Please design the shaft for a direct-drive propeller motor, 12,000 a year (six per machine). Up to 140 N of lift pulls it upward, at as much as 4,400 rpm. Torque doesn't pass through it.

Heights from the motor's foot, all on one axis:
- Two bearings of 12 mm bore, at 1.5 to 7.5 mm and 18.5 to 24.5 mm. Lift must reach the lower one's inner ring from below.
- The rotor bell, bored 12.00 mm, from 24.5 to 33.5 mm. It must not work loose or lift off.
- The propeller hub rests on the bell at 33.5 mm and needs centring. It has a recess 15.0 mm across and 2.3 mm deep.
- Below the foot there is room down to -6 mm, inside a 20 mm hole.

The bell goes on first; then the shaft is pressed down through both bearings. Rain and spray reach it.

Fits to hundredths and wet service settle it: stainless 303, which cuts freely, turned from bar in one chucking, with journal and press seat ground.

There are two diameters. The journal is 12.005 mm, a light press in the bearings. Above it the bell's seat is 12.04 mm, a firm one. Because the thicker part stays above 25 mm, it never has to pass a bearing. A 0.5 mm chamfer on the tip leads it in.

At the top a head, 14.96 mm across and 2 mm high, does two jobs. It holds the bell down, so lift doesn't depend on the press fit alone, and it centres the hub in its recess with 0.3 mm to spare in depth.

At the bottom a groove 11.5 mm across and 1.1 mm wide takes a standard 12 x 1 circlip. With a 0.5 mm shim it carries the lift into the lower bearing's inner ring. The shaft ends 1.9 mm below the groove.

Just under the head a relief, 1 mm wide and 11.6 mm across, lets the grinding wheel run out, and leaves 7 mm of full seat. Without it the wheel would leave a radius of 0.2 mm or more in the corner. The bell is bored 12.00 mm right up to 33.5 mm, so the head would stand off it by about as much; the circlip has only 0.1 mm to spare in its groove and might not go in.

The model, in CadQuery:

```python
"""Motor shaft."""

import cadquery as cq

MOTOR_TOP = 33.5
PILOT_HIGH = 1.5
BEARING_BORE = 12
BEARING_WIDE = 6
SPACER_LONG = 11
SHIM_T = 0.5
SHAFT_HEAD_D, SHAFT_HEAD_T = 15, 2
SHAFT_END, SHAFT_PRESS = -2, 0.04
JOURNAL_D = BEARING_BORE + 0.005
CIRCLIP_GROOVE_D, CIRCLIP_T = 11.5, 1  # DIN 471, 12 x 1
RELIEF_D, RELIEF_WIDE = 11.6, 1  # under the head, where the grinding wheel runs out
UPPER_BEARING_Z = PILOT_HIGH + BEARING_WIDE + SPACER_LONG
BEARING_TOP = UPPER_BEARING_Z + BEARING_WIDE
CIRCLIP_Z = PILOT_HIGH - SHIM_T - CIRCLIP_T


def groove(d, ends):
    """What a clip's groove takes from a shaft along z."""
    return (
        cq.Workplane("XY", origin=(0, 0, ends[0]))
        .circle(d)
        .circle(d / 2)
        .extrude(ends[1] - ends[0])
    )


SHAFT_PROFILE = [  # from the tip: journal, press seat for the bell, relief, head
    (JOURNAL_D / 2 - 0.5, SHAFT_END),
    (JOURNAL_D / 2, SHAFT_END + 0.5),
    (JOURNAL_D / 2, BEARING_TOP + 0.5),
    ((BEARING_BORE + SHAFT_PRESS) / 2, BEARING_TOP + 1),
    ((BEARING_BORE + SHAFT_PRESS) / 2, MOTOR_TOP - RELIEF_WIDE),
    (RELIEF_D / 2, MOTOR_TOP - RELIEF_WIDE),
    (RELIEF_D / 2, MOTOR_TOP),
    (SHAFT_HEAD_D / 2 - 0.02, MOTOR_TOP),
    (SHAFT_HEAD_D / 2 - 0.02, MOTOR_TOP + SHAFT_HEAD_T),
]
CIRCLIP_GROOVE = (CIRCLIP_Z - 0.1, CIRCLIP_Z + CIRCLIP_T)

# its head takes the bell's lift and centres the hub
shaft = (
    cq.Workplane("XZ")
    .polyline([(0, SHAFT_END), *SHAFT_PROFILE, (0, MOTOR_TOP + SHAFT_HEAD_T)])
    .close()
    .revolve(360, (0, 0, 0), (0, 1, 0))
    .cut(groove(CIRCLIP_GROOVE_D, CIRCLIP_GROOVE))
)

result = shaft
```
